This link joins palm and index fingertip in a cable-closed prosthetic hand. Datum: the knuckle axis, −x toward the fingertip, +z toward the back of the hand. Angles at each joint start along this link and run toward the palm side.

- Palm fork: slot 10.6 mm, cheek radius 15.5 with the edges at the slot rounded 2.5, bearing radius 5.8, room behind to radius 20.1, ledge at 175°, closing face at 125°.
- Fingertip fork, axis at x −38.5, z −11.5, turned −8° about z (its thumb end toward the fingertip): slot 8.1 mm, radii 10, 5.8 and 11.6, ledge at 140°, closing face at 102°.
- Horns stand 2 mm into each slot from both walls, and reach up to 5.5 mm off the ledge and 60° past it.
- Rubber bars, 6.5 × 3 mm, lie on both axes at 0° and −27°; wind them 28° and 24°.
- A 0.8 mm tendon pulling 136 N passes from radius 10.5 at the palm to 8.6 at the tip.
- Fingertip knock: 30 N backward.
- 100 a year, each scaled.

Two forks face this link, so it gets a tongue at each end: 10 mm and 7.5 mm wide, with 0.3 mm of play a side. It is printed in PLA on its back. The layers then run along the link, the way a knock bends it, and the tongues stand upright.

Each tongue has a hub of 5.5 mm radius. Its 0.3 mm of play closes before the 0.6 mm round the cheeks, so the tendon's pull rubs only on the small hub. Lips of 19.5 and 11 mm radius land on the ledges and stop backward bending. Pockets 2 mm deep clear the horns.

The bar seats are turned 28° and 24° from the windows, and helical leads turn each bar into its seat as it is pushed through. The tendon runs in a 2 mm channel whose mouths flare at 5 mm radius. In a straight channel the cord would bend over an edge: the sloping shoulders would cut the flare off on the palm side, at 18° by the palm and 16° by the tip, while the cord turns up to 49° and 54° there as the joints close. So the channel arches toward the back of the hand. It bends 24° by the palm and 34° by the tip, at 5 mm radius on the inside, and crosses each shoulder 24° off square. There the flare lasts to 26°, and the cord turns at most 24° over it. Running the flare itself on to 55° would open the mouths to about 15 and 14 mm from the axes: the cord would leave its radii of 10.5 and 8.6 mm and hand its turn to the forks' mouths. The price is more friction with the joints open: the cord then turns 11° and 16° back over the other side of the flare, which with the two bends makes 85° in all, against about 30° in a straight channel. Where the horn pockets run out of the skewed lip, a chamfer breaks the sharp corners.

The part in CadQuery (millimetres):

```python
"""Index segment. The sharp edges where the horns' pockets run out of the skewed lip are broken"""

import cadquery as cq
from math import asin, cos, degrees, dist, hypot, radians, sin, tan

SEAM = 0.6  # round the cheeks and the tongue's lip
SIDE_PLAY = 0.3  # beside the tongue
HUB_R = 5.5
CRADLE, HORN_W, HORN_H = 60, 2, 5.5  # a horn on each cheek carries the hub's bearing so many degrees past the ledge, beyond the line of the tendon's pull
STOP_PLAY = 0.1  # under the lip, for the steps of the layers
BAR_W, BAR_H, KEY_L = 6.5, 3, 2.2
BAR_PLAY = 0.2
WINDOW = (BAR_W + BAR_PLAY, BAR_H + BAR_PLAY)  # the soaped bar slides through
LEAD_IN = 0.4


class Joint:
    """Angles run from the tongue's own link toward the palm side."""

    def __init__(
        self,
        cheek,  # radius of the fork's cheeks
        lip,  # radius of the tongue's end
        at=(0, 0),  # x and z of the axis in the digit
        link=-1,  # the way along x in which the tongue's link lies
        tongue=10,
        window=0,
        back=-62,  # where the link's shoulders end on the back of the hand
        shoulder=55,  # where they end on the palm side
        ledge=175,  # where the lip lands when the digit is open
        cord=11.5,  # radius at which the tendon leaves each piece
        waist=5,  # the bar's width beside the seat
        preload=28,  # the seat is turned against the windows, so that the bar holds the digit open against its weight even after the rubber has set
        flare=2.5,  # radius between the tongue and the shoulders
        skew=0,  # the axis is turned about z, so that the tip curls toward the thumb
    ):
        self.cheek, self.lip, self.at, self.link = cheek, lip, at, link
        self.tongue, self.window, self.back = tongue, window, back
        self.shoulder, self.ledge, self.cord = shoulder, ledge, cord
        self.waist, self.preload, self.flare, self.skew = waist, preload, flare, skew


BASE = Joint(15.5, 19.5, cord=10.5, waist=5.4)
END = Joint(10, 11, at=(-38.5, -11.5), link=1, tongue=7.5, window=-27, back=-110, shoulder=22, ledge=140, cord=8.6, waist=3, preload=24, flare=0, skew=8)
# control sections of the skin: x and z on the back, x and z on the pad, width
ROWS = (
    (22, 18, 22, -15, 25), (9, 21, 9, -15, 25), (-5, 15, -4, -16, 25), (-20, 7, -14, -19, 24), (-32, 0, -25, -21, 22), (-43, -2, -33, -22, 21), (-48, -6, -36, -24, 20),
    (-53, -14, -40, -29, 18), (-63, -22, -48, -33, 18), (-66, -24, -51, -33, 18), (-67, -29, -52, -35, 18), (-73, -46, -55, -50, 19), (-74, -52, -61, -55, 13))
FULL = 1.03  # 1 makes the sections ellipses
CHANNEL_D = 2
BEND_R = 6
MOUTH_R, MOUTH_TURN = 5, 35  # each channel ends in a trumpet
FAN = 5
SLANT = 24  # degrees off square at which the tendon crosses a shoulder: the flare lasts to 26 there, and a straight channel's only to 16


def faired(cage, t):
    """The section at t along a cubic B-spline through a cage of control sections."""
    spans = len(cage) - 3
    k = min(int(t), spans - 1)
    knot = lambda i: min(max(i, 0), spans)
    rings = cage[k:k + 4]
    for step in (1, 2, 3):
        shares = [(t - knot(k + i + step - 3)) / (knot(k + i + 1) - knot(k + i + step - 3)) for i in range(4 - step)]
        rings = [[tuple(u + (v - u) * s for u, v in zip(p, q)) for p, q in zip(a, b)] for a, b, s in zip(rings, rings[1:], shares)]
    return rings[0]


def sections(cage, short=0.0, count=60, fine=300):
    """Sections at even steps, since a loft through uneven ones bulges."""
    step = (len(cage) - 3 - short) / fine
    rings = [faired(cage, i * step) for i in range(fine + 1)]
    run = [0]
    for a, b in zip(rings, rings[1:]):
        run.append(run[-1] + sum(map(dist, a, b)))
    even = []
    for k in range(count):
        s = run[-1] * k / (count - 1)
        i = min(sum(r <= s for r in run), fine) - 1
        even.append(faired(cage, (i + (s - run[i]) / (run[i + 1] - run[i])) * step))
    return even


def quarter(points):
    """Two spans of a uniform cubic B-spline, from its five control points."""
    p = [cq.Vector(*point) for point in points]
    through = [(a + b * 4 + c) * (1 / 6) for a, b, c in zip(p, p[1:], p[2:])]
    return cq.Edge.makeSpline(through, tangents=[(p[2] - p[0]) * 0.5, (p[4] - p[2]) * 0.5], parameters=[0.0, 1.0, 2.0], scale=False)


def digit_skin(rows, full):
    """A whole finger, closed by a dome."""
    size = 6 / (4 + 2 * full * cos(radians(45)))
    cage = []
    for xb, zb, xp, zp, width in rows:
        centre, up = cq.Vector(xb + xp, 0, zb + zp) * 0.5, cq.Vector(xb - xp, 0, zb - zp) * 0.5
        across = cq.Vector(0, width / 2, 0)
        cage.append([centre + (across * cos(radians(a)) + up * sin(radians(a))) * (size * (full if a % 90 else 1)) for a in range(315, -45, -45)])
    cage.append([centre + (p - centre) * 0.02 for p in cage[-1]])
    rings = sections([[p.toTuple() for p in ring] for ring in cage], short=0.04)
    wires = [cq.Wire.assembleEdges([quarter((ring * 2)[k:k + 5]) for k in (0, 2, 4, 6)]) for ring in rings]
    return cq.Workplane(obj=cq.Solid.makeLoft(wires)).clean()


def joint_plane(joint):
    """Square to the axis, with x toward the tongue's link and y toward the palm side."""
    c, s = joint.link * cos(radians(joint.skew)), joint.link * sin(radians(joint.skew))
    return cq.Plane((joint.at[0], 0, joint.at[1]), (c, -s, 0), (s, c, 0))


def polar(radius, angle):
    return cq.Vector(radius * cos(radians(angle)), radius * sin(radians(angle)), 0)


def fan(radius, start, end):
    first, middle, last = (polar(radius, angle).toTuple()[:2] for angle in (start, (start + end) / 2, end))
    return cq.Workplane("XY").moveTo(0, 0).lineTo(*first).threePointArc(middle, last).close()


def mouth(joint):
    """Where the tendon leaves the tongue's link."""
    return joint_plane(joint).toWorldCoords(polar(joint.cord, joint.shoulder))


# The discs, horns, seat and waste are drawn in the joint's plane.

def discs(joint, radius, gap, width=40):
    """One each side of the tongue, rounded toward it."""
    disc = cq.Workplane("XY", origin=(0, 0, gap / 2)).circle(radius).extrude((width - gap) / 2)
    if joint.flare:
        disc = disc.faces("<Z").edges().fillet(joint.flare)
    return disc.mirror("XY", union=True)


def horns(joint, hub, play):
    """One on each cheek, from the ledge round the hub; with play, their pockets in the tongue."""
    inside = joint.tongue / 2 - HORN_W + SIDE_PLAY - play
    return (
        cq.Workplane("XY", origin=(0, 0, inside))
        .transformed(rotate=(0, 0, joint.ledge))
        .rect(2 * (joint.lip + 2 * SEAM), 2 * (HORN_H + play))
        .extrude(HORN_W + 2 * SIDE_PLAY)
        .intersect(fan(2 * joint.lip, joint.ledge - 2, joint.ledge + CRADLE + degrees(play / hub)).extrude(joint.tongue))
        .cut(cq.Workplane("XY").circle(hub).extrude(joint.tongue))
        .mirror("XY", union=True)
    )


def seat(joint):
    """The bar's way through a tongue: from each side a helical lead turns its keys from the window's angle to the seat's."""
    side, turned = joint.tongue / 2 + SIDE_PLAY, joint.window + joint.preload
    wide = [size + LEAD_IN for size in WINDOW]
    wires = [
        cq.Workplane("XY", origin=(0, 0, y)).transformed(rotate=(0, 0, angle)).rect(*size).val()
        for y, size, angle in ((-side, wide, joint.window), (-KEY_L / 2, WINDOW, turned), (KEY_L / 2, WINDOW, turned), (side, wide, joint.window))
    ]
    way = cq.Workplane(obj=cq.Solid.makeLoft(wires, True))
    for way_out in (-1, 1):
        twist_bore = cq.Workplane("XY", origin=(0, 0, way_out * KEY_L / 2)).circle(hypot(joint.waist, BAR_H) / 2 + BAR_PLAY)
        way = way.union(twist_bore.extrude(way_out * (side - KEY_L / 2)))
    return way


def tongue_waste(joint, reach=110, width=40):
    """All that a link loses round a joint: what is left is its tongue."""
    tongue = (
        fan(joint.lip, joint.ledge + degrees(STOP_PLAY / joint.lip), joint.back + 360)
        .extrude(joint.tongue / 2, both=True)
        .union(cq.Workplane("XY").circle(HUB_R).extrude(joint.tongue / 2, both=True))
    )
    return (
        fan(reach, joint.shoulder, joint.back + 360)
        .extrude(width / 2, both=True)
        .cut(tongue)
        .union(discs(joint, joint.cheek + SEAM, joint.tongue))
        .union(horns(joint, HUB_R, SIDE_PLAY))
    )


def cord_plane(at, toward):
    """Square to the cord."""
    return cq.Plane(at, toward.cross(cq.Vector(0, 1, 0)), toward)


def trumpet(at, toward, throat, length=LEAD_IN, past=2):
    """A rounded mouth, over which the cord turns; behind its throat it widens again."""
    depth, rim = MOUTH_R * sin(radians(MOUTH_TURN)), throat + MOUTH_R * (1 - cos(radians(MOUTH_TURN)))
    half = radians(MOUTH_TURN / 2)
    bell = (
        cq.Workplane("XZ")
        .moveTo(throat, -depth)
        .threePointArc((throat + MOUTH_R * (1 - cos(half)), MOUTH_R * sin(half) - depth), (rim, 0))
        .lineTo(rim, past)
        .lineTo(0, past)
        .lineTo(0, -depth - length)
        .lineTo(throat + length * tan(radians(FAN)), -depth - length)
        .close()
        .revolve(360, (0, 0, 0), (0, 1, 0))
    )
    return bell.val().moved(cord_plane(at, toward).location)


def channel(*corners, past=1.5):
    """A cord's channel, with a trumpet at each mouth."""
    ends = ((corners[0], (corners[0] - corners[1]).normalized()), (corners[-1], (corners[-1] - corners[-2]).normalized()))
    first, last = (at + toward * past for at, toward in ends)
    way = cq.Wire.makePolygon([first, *corners[1:-1], last]).fillet(BEND_R)
    bore = cq.Workplane(cord_plane(first, corners[1] - first)).circle(CHANNEL_D / 2).sweep(way, transition="transformed")
    for end in ends:
        bore = bore.union(trumpet(*end, CHANNEL_D / 2 - 0.1))
    return bore


def way_in(joint):
    """The channel's corner behind a mouth, toward the back of the hand."""
    return joint_plane(joint).toWorldCoords(polar(joint.cord, joint.shoulder) + polar(BEND_R, joint.shoulder - 90 + SLANT))


def first_segment():
    """A tongue at each end, and the tendon's channel from one to the other."""
    segment = digit_skin(ROWS, FULL)
    for joint in (BASE, END):
        place = joint_plane(joint).location
        segment = segment.cut(tongue_waste(joint).val().moved(place)).cut(seat(joint).val().moved(place))
    return segment.cut(channel(mouth(BASE), way_in(BASE), way_in(END), mouth(END)))


corner = polar(END.lip, END.ledge + degrees(asin((HORN_H + SIDE_PLAY) / END.lip)))
spots = [joint_plane(END).toWorldCoords(corner + cq.Vector(0, 0, side * (END.tongue - HORN_W) / 2)) for side in (-1, 1)]
near, far = (cq.selectors.NearestToPointSelector(spot.toTuple()) for spot in spots)

result = first_segment().edges(near + far).chamfer(2 * LEAD_IN)
```
